This plate hangs a wrapper's film carriage on its lift and joins the carriage's base and head plates; 300 a year.

Datum: hanger plate's rear face, centre line, lower bolt row. Y is to the left, heights up.
- Hanger: M8 threads, y ±42, heights 0 and 150.
- Base plate's top at -100, head plate's underside at 492; M6 threads 28 behind, y -255, -105, 45.
- Side plate: M6 nuts, y 66, heights -5, 59, 123, 187, 457; its outer face at y 80.
- Glands M16 x 1.5: y 0, heights 190, 216, 242.
- Terminal box, M5: y -96, heights 395, 445.
- Photocell on the right edge, M4: 21 behind, heights 395, 440; its lead crosses at y -240, height 370.
- Two spare M4 threads on the same edge: 21 behind, heights 245, 299.
- Cable mounts, M6: y -278, heights 303, 407, 452; y -105, height 474.

Room: y -303 to 89, 75 behind. Load 795 N, 186 behind.

The carriage hangs from four bolts in this plate, with 795 N x 0.186 m = 148 N·m pulling it backward. A flat 4 mm sheet would bend visibly. I fold all four edges back, which makes a shallow tray of 4 mm S235.

The side returns are 32 and 50 deep. They raise the plate's stiffness against this moment about 80 times, and the stress at the deeper one's edge is 40 MPa. The right return also carries the photocell's M4 threads, so it needs no bracket.

The top and bottom flanges are 42 deep and meet the head and base plates, 592 apart, with three 6.6 holes each. They stop 16 mm short of the plate's sides, and the returns stop 8 mm short of top and bottom, so that no two folds collide.

A 72 x 14 slot passes the photocell's lead. Holes and outline are laser-cut, and the gland and M4 threads are tapped in a jig. Zinc plating follows.

The model, in build123d:

```python
"""Back plate. x forward, y to the left, z up; the hanger plate's rear face is at x = -170, its centre line at y = 0 and its lower bolt row at z = 250."""

from build123d import *

X, Y, Z = Vector(1, 0, 0), Vector(0, 1, 0), Vector(0, 0, 1)
SIDES = (1, -1)  # left, right
CLEAR = {3: 3.4, 4: 4.5, 5: 5.5, 6: 6.6, 8: 9, 10: 11, 12: 13.5, 16: 17.5}
GLAND_THREAD = 16  # M16 x 1.5
BACK_GLAND_ZS = (440, 466, 492)
HANGER_X = -170
HANGER_BOLT_Y = 42
HANGER_ARM_ZS = (250, 400)
BASE_Z = 142
BASE_T = 8
HEAD_Z = 742
BASE_TOP = BASE_Z + BASE_T
BACK_T, BACK_YS, BACK_RETURNS, BACK_FLANGE = 4, (-298, 85), (32, 50), 42
BACK_BOLT_X, BACK_BOLT_YS = -198, (-255, -105, 45)
BACK_SLOT = (-240, 620, 14, 72)
GUSSET_BOLT_Y = 66
GUSSET_BOLT_ZS = (245, 309, 373, 437, 707)
PHOTOCELL_X, PHOTOCELL_ZS, SPARE_ZS = -191, (645, 690), (495, 549)
CABLE_MOUNTS = ((-278, 702), (-278, 657), (-105, 724), (-278, 553))
BOX_Y = -96
BOX_ZS = (645, 695)


def at(point, axis=Z, x_dir=None):
    """A place whose z axis points along axis."""
    return Plane(point, x_dir=x_dir or (Y if abs(Vector(axis).X) > 0.9 else X), z_dir=axis).location


def flat(points, z, axis=Z):
    return [at((x, y, z), axis) for x, y in points]


def outline(points, plane=Plane.XY, radius=0):
    """A polygon; a third number at a corner is its own radius."""
    with BuildSketch() as sketch:
        with BuildLine():
            Polyline([p[:2] for p in points], close=True)
        make_face()
        for p in points:
            if r := p[2] if len(p) > 2 else radius:
                fillet(sketch.vertices().sort_by_distance((*p[:2], 0))[0], r)
    face = sketch.face()
    return plane * (face if face.normal_at().Z > 0 else -face)


def folded(points, t, radius, plane=Plane.XY):
    """The section of a bent sheet. The points run along one face, and the metal lies to their left."""
    p = [Vector(*q) for q in points]
    ways = [(b - a).normalized() for a, b in zip(p, p[1:])]
    face, back = [(p[0], 0)], [(p[0] + Z.cross(ways[0]) * t, 0)]
    for corner, u, v in zip(p[1:], ways, ways[1:]):
        left = u.cross(v).Z > 0
        face.append((corner, radius + t * left))
        back.append((corner + Z.cross(u + v) * (t / (1 + u.dot(v))), radius + t * (not left)))
    face.append((p[-1], 0))
    back.append((p[-1] + Z.cross(ways[-1]) * t, 0))
    return outline([(q.X, q.Y, r) for q, r in face + back[::-1]], plane)


HANGER_BOLTS = [(s * HANGER_BOLT_Y, z) for z in HANGER_ARM_ZS for s in SIDES]
BACK_BOLTS = [(BACK_BOLT_X, y) for y in BACK_BOLT_YS]

ys, x = BACK_YS, HANGER_X
tabs = (ys[0] + 4 * BACK_T, ys[1] - 4 * BACK_T)
web = (BASE_TOP + 2 * BACK_T, HEAD_Z - 2 * BACK_T)
with BuildPart() as plate:
    extrude(folded([(x - BACK_RETURNS[0], ys[0]), (x, ys[0]), (x, ys[1]), (x - BACK_RETURNS[1], ys[1])], BACK_T, BACK_T, Plane.XY.offset(web[0])), web[1] - web[0])
    extrude(folded([(x - BACK_FLANGE, BASE_TOP), (x, BASE_TOP), (x, HEAD_Z), (x - BACK_FLANGE, HEAD_Z)], BACK_T, BACK_T, Plane.XZ.offset(-tabs[1])), tabs[1] - tabs[0])
    with BuildSketch(Plane.YZ.offset(x)):
        with Locations(HANGER_BOLTS):
            Circle(CLEAR[8] / 2)
        with Locations([(0, z) for z in BACK_GLAND_ZS]):
            Circle(GLAND_THREAD / 2)
        with Locations([*CABLE_MOUNTS, *((GUSSET_BOLT_Y, z) for z in GUSSET_BOLT_ZS)]):
            Circle(CLEAR[6] / 2)
        with Locations([(BOX_Y, z) for z in BOX_ZS]):
            Circle(CLEAR[5] / 2)
        with Locations(BACK_SLOT[:2]):
            SlotOverall(BACK_SLOT[3], BACK_SLOT[2], rotation=90)
    extrude(amount=-BACK_T, mode=Mode.SUBTRACT)
    with Locations(flat(BACK_BOLTS, HEAD_Z)):
        Hole(CLEAR[6] / 2)
    with Locations([at((PHOTOCELL_X, ys[0], z), -Y) for z in PHOTOCELL_ZS + SPARE_ZS]):
        Hole(4 / 2, BACK_T)

result = plate.part
```
